A rover's sensor mast is a carbon tube of 30 mm outside diameter with a 2 mm wall. It stands inside the body, its axis 20 mm from the inner face of the 2 mm rear wall and 30 mm from the side wall. Two of these parts, 60 mm apart in height, hold it to the rear wall, which has clearance holes for M4 screws 19 mm to each side of the axis. Someone may hit the stop button on the mast with 150 N downward, 51 mm off the axis. That gives each part about 130 N sideways and 85 N along the tube, weight included. The tube must come out for transport. Two are needed a year.

The tube has to be gripped without drilling it and still slide out, so I use a split block. It is milled from 6061-T6, 46 × 40 × 20 mm, and bored to 30 mm. Half its depth is 20 mm, so it lies flat on the wall with the tube at the right distance.

A 1 mm slit runs from the bore out through one side, parallel to the wall. The M4 screw on that side crosses it, so the screw that fastens the block also draws it shut on the tube. The second screw only fastens. To hold 85 N at a friction of 0.15 the bore must press with about 570 N in all, which is light work for an M4.

The screw holes leave 1.75 mm to the bore, and front and back walls are 5 mm. The 20 mm height spreads the grip along the thin carbon wall.

The part in FreeCAD (millimetres):

```python
"""Mast clamp."""

import FreeCAD as App
import Part
from FreeCAD import Vector

CLEAR = {2: 2.4, 2.5: 2.9, 3: 3.4, 4: 4.5, 5: 5.5, 6: 6.6, 8: 8.2}
CLAMP_GAP = 1
MAST_TUBE = (30, 26)
MAST_CLAMP = (46, 20, 20)
MAST_CLAMP_SCREWS = 38
Y, Z = Vector(0, 1, 0), Vector(0, 0, 1)


def block(xs, ys, zs):
    return Part.makeBox(xs[1] - xs[0], ys[1] - ys[0], zs[1] - zs[0], Vector(xs[0], ys[0], zs[0]))


def both(size, middle=0):
    return middle - size / 2, middle + size / 2


def rounded(xs, ys, zs, r):
    body = block(xs, ys, zs)
    upright = [e for e in body.Edges if e.BoundBox.ZLength > (zs[1] - zs[0]) / 2]
    return body.makeFillet(r, upright)


def pair(pitch, centre=(0, 0)):
    return [(x, centre[1]) for x in both(pitch, centre[0])]


def add_clamp(size, bore, holes, m):
    """A block round a tube along z, slit toward +x; of the screws that fasten it, those on that side draw the slit shut."""
    width, back, height = size
    clamp = rounded(both(width), both(2 * back), both(height), 2)
    clamp = clamp.cut(Part.makeCylinder(bore / 2, height, Vector(0, 0, -height / 2), Z))
    clamp = clamp.cut(block((0, width), both(CLAMP_GAP), both(height)))
    for x, z in holes:
        clamp = clamp.cut(Part.makeCylinder(CLEAR[m] / 2, 2 * back, Vector(x, -back, z), Y))
    return clamp.removeSplitter()


result = add_clamp(MAST_CLAMP, MAST_TUBE[0], pair(MAST_CLAMP_SCREWS), 4)
Part.show(result)
```
